The downward camera of our drone has no screw holes, and has to be held square against the underside of the flight computer.

Datum: board centre, underside z = 0, down negative. The camera body is 8.5 mm square and 4 mm thick, centred at (14, -7), its back on the board. Its lens, 6 mm across, stands 2.5 mm further down and must see freely. A foam washer, 1 mm thick when squeezed, goes on the body round the lens. A ribbon 5.5 mm wide leaves toward +y, 1 mm below the board, into a socket that starts at y = 2.6.

Two of the board's M2 screws, at (25.5, ±16.5), are yours to share. These two are 6 mm long, the others 4 mm; they pass the 1.2 mm board into standoffs tapped 3.5 mm deep. A card slot ends at x = 6.6. The camera weighs 1 g; rough landings reach 28 g. We build 25 a year.

Both screws lie on one side of the camera, so the bracket is a bar between them with a cup reaching inward. The load is under 1 N, so small sections do. Sintered PA12 forms bar and cup together, built on the face that meets the board.

The bar is 2 mm thick and 6 mm wide, with 2.4 mm holes, since sintered holes come out small. It leaves the 6 mm screws 2.8 mm of thread in the standoffs; 4 mm screws would have only 0.8 mm, so they must not be mixed up. The arm to the cup is as wide as the cup, 11.5 mm, to keep the camera from tilting.

The cup's pocket is 9.1 mm square, 0.3 mm a side over the camera. It is 5 mm deep: 4 for the body and 1 for the squeezed foam, which presses the camera to the board. The floor is 1.2 mm thick with a 6.6 mm hole, and the lens ends 0.3 mm below it, so nothing cuts the view. A notch 6.5 mm wide lets the ribbon out.

CAD program (build123d, mm):

```python
"""Camera bracket. Holds the tracking camera against the main board, on two of the board's screws. z = 0 is the board's underside."""

from build123d import *

M2_SINTERED = 2.4  # the medium clearance hole, since sintered holes come out small
SLIDE_FIT = 0.3  # a side, round the camera and its lens
MAIN_HOLE_X = 25.5
MAIN_HOLE_Y = 16.5
DOWN_RIBBON_W = 5.5
CAMERA_W = 8.5
CAMERA_H = 4
LENS_D = 6
DOWN_CAMERA_AT, BRACKET_T, BRACKET_W, CUP_WALL = (14, -7), 2, 6, 1.2
CUSHION_T, CUSHION_SQUEEZE = 1.5, 0.5
DOWN = (Align.CENTER, Align.CENTER, Align.MAX)
SIDES = (1, -1)

x, y = DOWN_CAMERA_AT
pocket, depth = CAMERA_W + 2 * SLIDE_FIT, CAMERA_H + CUSHION_T - CUSHION_SQUEEZE
cup = pocket + 2 * CUP_WALL
with BuildPart() as bracket:
    with BuildSketch() as plan:
        with Locations((MAIN_HOLE_X, 0)):
            SlotCenterToCenter(2 * MAIN_HOLE_Y, BRACKET_W, rotation=90)
        with Locations((x, y)):
            Rectangle(MAIN_HOLE_X - x, cup, align=(Align.MIN, Align.CENTER))
    extrude(amount=-BRACKET_T)
    with BuildSketch(Plane((x, y, 0))):
        RectangleRounded(cup, cup, CUP_WALL)
    extrude(amount=-depth - CUP_WALL)
    with Locations((x, y, 0)):
        Box(pocket, pocket, depth, align=DOWN, mode=Mode.SUBTRACT)
        Hole(LENS_D / 2 + SLIDE_FIT)
    with Locations((x, y + cup / 2, 0)):  # way out for the ribbon
        Box(DOWN_RIBBON_W + 1, cup / 2, BRACKET_T, align=DOWN, mode=Mode.SUBTRACT)
    with Locations(*[(MAIN_HOLE_X, s * MAIN_HOLE_Y) for s in SIDES]):
        Hole(M2_SINTERED / 2)

result = bracket.part
```
